Please design the housing for a camera gimbal's control board, which stands on the top plate of a small drone.

The board is 45 mm across, 40.6 mm along and 1.6 mm thick. It must slide in from an end and be held without screws of its own. Plugs and parts rise 6 mm above it. Both ends are closed by separate flat plates, which come off for service. Leads leave through those.

The top plate offers two M3 fixing points, 56 mm apart across the box and centred on it. Along the box they lie 7.5 mm inboard of its middle. Loads are small: its own weight in a 5 g landing, and plugs pulled by hand. Dry outdoor use; we build 300 a year and have no moulds.

A board that slides in endwise suits a constant section, so the shell is a 6063-T6 extrusion sawn to 41 mm. It needs a die but no mould, and slots, screw blocks and feet all come with the profile.

The body is 48 mm wide and 19 mm high with 1.3 mm walls. Each side has a 1.8 mm slot for the 1.6 mm board. Its lower edge is the top of a solid corner block, its upper edge a small lip. Between the upper blocks 10 mm stay free above the board, enough for the 6 mm plugs. Along each side the board lies 4.5 mm deep on the lower block, and only 5.4 mm stay free under the upper one. So 6 mm parts, and solder joints on the underside, must keep to the middle 35 mm of the board's width.

The four corner blocks are 6 mm square. They are tapped M2, 5 mm deep, at both ends for the end plates, with 2 mm of metal round each thread.

Flanges 8 mm wide and 1.5 mm thick run along both sides. They put the two 3.2 mm holes 56 mm apart and outside the walls, so the box can be unscrewed without opening it.

The model, in FreeCAD:

```python
"""Control box shell."""

import math
import FreeCAD as App
import Part
from FreeCAD import Vector

CLEAR = {2: 2.2, 2.5: 2.7, 3: 3.2}          # close clearance holes
PITCH = {2: 0.4, 2.5: 0.45, 3: 0.5, 4: 0.7, 5: 0.8}
SMALL_THREAD = 5                            # depth of the M2 threads
SPACER_R = 85
DRILL_POINT = 118
BOX, BOX_WALL, BOX_PORT, BOX_FLANGE, BOX_FLANGE_T = (41, 48, 19), 1.3, 3, 8, 1.5
BOX_X = 92.5
BOX_SCREWS = 56
BOX_SLOT = 1.8


def mirrored(half):
    """A whole outline from its right half."""
    return half + [(-x, y) for x, y in reversed(half)]


def extrusion(points):
    """A bar along x over the length of the box, from its outline as (y, z)."""
    corners = [Vector(-BOX[0] / 2, y, z) for y, z in points]
    return Part.Face(Part.makePolygon(corners + corners[:1])).extrude(Vector(BOX[0], 0, 0))


def tapped_depth(thread, size=3):
    """How deep a blind hole is drilled under its thread."""
    return thread + 5 * PITCH[size]


def blind_hole(size, thread):
    """A tapped hole down from z = 0: the thread at its major diameter, then the tap drill and its point."""
    core, depth = (size - PITCH[size]) / 2, tapped_depth(thread, size)
    point = point_length(2 * core)
    major = Part.makeCylinder(size / 2, thread, Vector(0, 0, -thread))
    drill = Part.makeCylinder(core, depth, Vector(0, 0, -depth))
    tip = Part.makeCone(0, core, point, Vector(0, 0, -depth - point))
    return major.multiFuse([drill, tip]).removeSplitter()


def point_length(diameter):
    return diameter / 2 / math.tan(math.radians(DRILL_POINT / 2))


def box_ports():
    return [(sy * (BOX[1] / 2 - BOX_PORT), BOX[2] / 2 + sz * (BOX[2] / 2 - BOX_PORT)) for sy in (-1, 1) for sz in (-1, 1)]


def box_profile():
    """The control box's extrusion: its flanged outside, and its room with the slots for the board."""
    half, high, wall, port = BOX[1] / 2, BOX[2], BOX[1] / 2 - BOX_WALL, 2 * BOX_PORT
    outside = [(half + BOX_FLANGE, 0), (half + BOX_FLANGE, BOX_FLANGE_T), (half, BOX_FLANGE_T), (half, high - 0.6), (half - 0.6, high)]
    room = [(half - port, BOX_WALL), (half - port, port), (wall, port), (wall, port + BOX_SLOT), (wall - 1.5, port + BOX_SLOT), (wall - 1.5, port + BOX_SLOT + BOX_WALL),
            (wall, port + BOX_SLOT + BOX_WALL), (wall, high - port), (half - port, high - port), (half - port, high - BOX_WALL)]
    return mirrored(outside), mirrored(room)


outside, room = box_profile()
shell = extrusion(outside).cut(extrusion(room))

for way in (1, -1):
    turn = App.Rotation(Vector(0, 0, 1), Vector(way, 0, 0))
    for y, z in box_ports():
        hole = blind_hole(2, SMALL_THREAD)
        hole.Placement = App.Placement(Vector(way * BOX[0] / 2, y, z), turn)
        shell = shell.cut(hole)

for y in (-BOX_SCREWS / 2, BOX_SCREWS / 2):
    shell = shell.cut(Part.makeCylinder(CLEAR[3] / 2, BOX_FLANGE_T + 2, Vector(SPACER_R - BOX_X, y, -1)))

result = shell
Part.show(result)
```
